Design the stand that holds a thruster away from a bulkhead on an underwater robot.

Requirements:
- The thruster's body is a 62 mm cylinder, lying parallel to the bulkhead. Its duct, further along, is 132 mm in diameter and must clear the bulkhead.
- The jet leaves the duct as a ring 112 mm across around the body and flows past the stand. Let it through.
- A strap 25 wide goes over the body. Its two M6 bolts, 88 apart, pass through the stand and the bulkhead.
- A 4 mm dowel, 10 long, sticks 2.5 out of the stand into the body and takes the thrust: up to 70 N, either way along the body. It also takes the motor's torque: up to 0.8 N m, either way about the body's axis.
- Permanently wet, in fresh or salt water. Light, and preferably afloat.
- Six a year.

The duct's radius of 66 sets the height. A 40 mm stand puts the body's axis at 40 + 31 = 71 from the bulkhead, which leaves 5 mm.

Polypropylene floats and resists salt water. The profile is routed from thick sheet and is 25 deep, like the strap.

Most of a solid block would stand in the jet. Instead the body lies on a 14 mm rib, and two 19 mm posts carry the bolts, with 28 mm channels between. The jet reaches 56 − 31 = 25 below the rib's top. The base bar starts at 30, so it stays out of the flow; besides the rib, only the posts' upper inner corners reach in.

The 70 N act 61 above the rib's root. That is 4.3 N m, or 2.9 MPa in a 14 x 25 section. The motor's 0.8 N m bends the rib across its 14 mm and adds 1.0 MPa. That makes 3.9 at the root's corners, where polypropylene yields at about 30. Fillets of 8 ease that root and suit the cutter. The dowel is pressed 7.5 deep into a 3.9 hole.

CAD program (FreeCAD, mm):

```python
"""Thruster block."""

import math
import FreeCAD as App
import Part
from FreeCAD import Vector

CLEAR = {3: 3.4, 4: 4.5, 5: 5.5, 6: 6.6, 8: 9}
PEG_IN = 7.5
PEG_SEAT = 3.9
BAND_W = 25
BAND_SPAN = 108
BAND_BOLTS = 88
BLOCK_T, BLOCK_BAR, BLOCK_RIB, BLOCK_POST = 40, 10, 14, 19
Y = Vector(0, 1, 0)
SIDES = (-1, 1)  # the bolts stand on both sides of the rib


def outline(corners):
    """A polygon; the third number rounds that corner."""
    points = [Vector(x, y, 0) for x, y, _ in corners]
    arcs = []
    for i, (x, y, size) in enumerate(corners):
        corner = points[i]
        before = (points[i - 1] - corner).normalize()
        after = (points[(i + 1) % len(points)] - corner).normalize()
        half = before.getAngle(after) / 2
        inward = (before + after).normalize()
        setback = size / math.tan(half)
        start = corner + before * setback
        middle = corner + inward * (size / math.sin(half) - size)
        end = corner + after * setback
        arcs.append((start, middle, end))
    edges = []
    for i, (start, middle, end) in enumerate(arcs):
        edges.append(Part.Arc(start, middle, end).toShape())
        edges.append(Part.LineSegment(end, arcs[(i + 1) % len(arcs)][0]).toShape())
    return Part.Face(Part.Wire(edges))


def drill(shape, place, d, depth):
    """Blind hole along -y, with the point of a 118 degree drill."""
    hole = Part.makeCylinder(d / 2, depth, place, Y * -1)
    point = Part.makeCone(d / 2, 0, 0.3 * d, place - Y * depth, Y * -1)
    return shape.cut(hole.fuse(point))


def pierce(shape, places, d, depth):
    for place in places:
        shape = shape.cut(Part.makeCylinder(d / 2, depth + 2, place + Y, Y * -1))
    return shape


def make_thruster_block():
    """Sets a thruster off its bulkhead: the body lies along z on the rib, and only the rib and the posts' upper inner corners reach into the jet.
    The rib's top is y = 0, and the bulkhead lies at y = -40."""
    end, post, rib, floor = BAND_SPAN / 2, BAND_SPAN / 2 - BLOCK_POST, BLOCK_RIB / 2, BLOCK_BAR - BLOCK_T
    right = [(rib, 0, 1), (rib, floor, 8), (post, floor, 8), (post, 0, 1), (end, 0, 2), (end, -BLOCK_T, 2)]
    profile = outline([*right, *[(-x, y, r) for x, y, r in reversed(right)]])
    profile.translate(Vector(0, 0, -BAND_W / 2))
    block = profile.extrude(Vector(0, 0, BAND_W))
    block = pierce(block, [Vector(s * BAND_BOLTS / 2, 0, 0) for s in SIDES], CLEAR[6], BLOCK_T)
    return drill(block, Vector(0, 0, 0), PEG_SEAT, PEG_IN)


result = make_thruster_block()
Part.show(result)
```
